In a prosthetic shin, the control board and its battery hang as one unit behind the front wall. Design what holds them.

From the knee axis, x forward, z down as negative, mm:
- Mounting face: flat, at z −10, facing down. M3 screws come through it from above at x 40.4, 9.5 to each side; there is no access from below.
- The front wall's inside slopes from x 46 at z −30 to x 33.5 at z −74.
- Battery: 51 × 35 × 11, 41 g, with a foam pad 1 thick, 37.5 high and 46 wide. It goes on the front.
- Board: 35 × 44, on the back, where its plugs are reached through the shin's rear opening. It has two 2.7 holes, 4.25 off its middle and 19 to each side.
- A sealed cover, 39 × 48 at its foot, is bonded round the board and needs a flat, closed floor.
- Walking shocks, damp air. 600 a year.

A battery, a board and a sealed cover all want one flat plate, so I cut it from 1.5 mm aluminium sheet and bend it once. 5052 bends without cracking and needs no paint in damp air.

The web is 48 mm wide, as the cover's foot is, and ends 43.5 mm from the mounting face, measured down its slope. It leans 12 degrees, close to the slope of the front wall, so the battery fits in front without pushing the board back into the shin.

The lip turns forward by 78 degrees, which brings it level under the mounting face. It is 30 mm wide, with rounded corners. Two 4.2 mm holes take M3 clinch nuts, since nobody can hold a loose nut there.

Two more 4.2 mm holes in the web take clinched standoffs for the board. They are the only openings under the cover, and the battery's pad closes them from the front.

The model, in FreeCAD:

```python
"""Carrier. Hangs under the mounting face, with the battery on its front; its back is the floor of the board's sealed case.

X runs down the web and Z backward. The origin is where the web's front meets the mounting face, 31.5 in front of the knee axis.
"""

from math import cos, radians, sin
import FreeCAD as App
import Part
from FreeCAD import Vector

CARRIER_TILT, SHEET, BEND_R = 12, 1.5, 1.5
WEB_LENGTH = 43.5
WEB_HALF = 24
LIP_LENGTH = 13
LIP_HALF = 15
LIP_CORNER = 5
LIP_NUT = 8
LIP_NUT_Y = 9.5
STANDOFF_X = 4.25
STANDOFF_Y = 19
CLINCH_HOLE = {2.5: 4.2, 3: 4.2}
BOARD_X = 23
LIP_ROOT = (BEND_R + SHEET - BEND_R * sin(radians(CARRIER_TILT))) / cos(radians(CARRIER_TILT))  # where the carrier's bend begins
LIP_ANGLE = 90 - CARRIER_TILT
BEND_CENTER = Vector(LIP_ROOT, 0, -BEND_R)
BEND_AXIS = Vector(0, -1, 0)
STANDOFFS = [(STANDOFF_X, y) for y in (-STANDOFF_Y, STANDOFF_Y)]


def web():
    """The flat web below the bend."""
    plate = Part.makeBox(WEB_LENGTH - LIP_ROOT, 2 * WEB_HALF, SHEET, Vector(LIP_ROOT, -WEB_HALF, 0))
    plate = plate.makeFillet(3, [e for e in plate.Edges if e.BoundBox.ZLength > SHEET / 2])
    for x, y in STANDOFFS:
        plate = plate.cut(Part.makeCylinder(CLINCH_HOLE[2.5] / 2, SHEET + 2, Vector(BOARD_X + x, y, -1)))
    return plate


def lip():
    """The lip beyond its bend."""
    # Drawn flat, in line with the web, then folded about the bend's axis
    plate = Part.makeBox(LIP_LENGTH, 2 * LIP_HALF, SHEET, Vector(LIP_ROOT - LIP_LENGTH, -LIP_HALF, 0))
    corners = [e for e in plate.Edges
               if e.BoundBox.ZLength > SHEET / 2 and e.CenterOfMass.x < LIP_ROOT - LIP_LENGTH / 2]
    plate = plate.makeFillet(LIP_CORNER, corners)
    for y in (-LIP_NUT_Y, LIP_NUT_Y):
        plate = plate.cut(Part.makeCylinder(CLINCH_HOLE[3] / 2, SHEET + 2, Vector(LIP_ROOT - LIP_NUT, y, -1)))
    return plate.rotated(BEND_CENTER, BEND_AXIS, LIP_ANGLE)


section = Part.Face(Part.makePolygon([
    Vector(LIP_ROOT, -LIP_HALF, 0),
    Vector(LIP_ROOT, -LIP_HALF, SHEET),
    Vector(LIP_ROOT, LIP_HALF, SHEET),
    Vector(LIP_ROOT, LIP_HALF, 0),
    Vector(LIP_ROOT, -LIP_HALF, 0),
]))
bend = section.revolve(BEND_CENTER, BEND_AXIS, LIP_ANGLE)

carrier = web().multiFuse([bend, lip()]).removeSplitter()

result = carrier
Part.show(result)
```
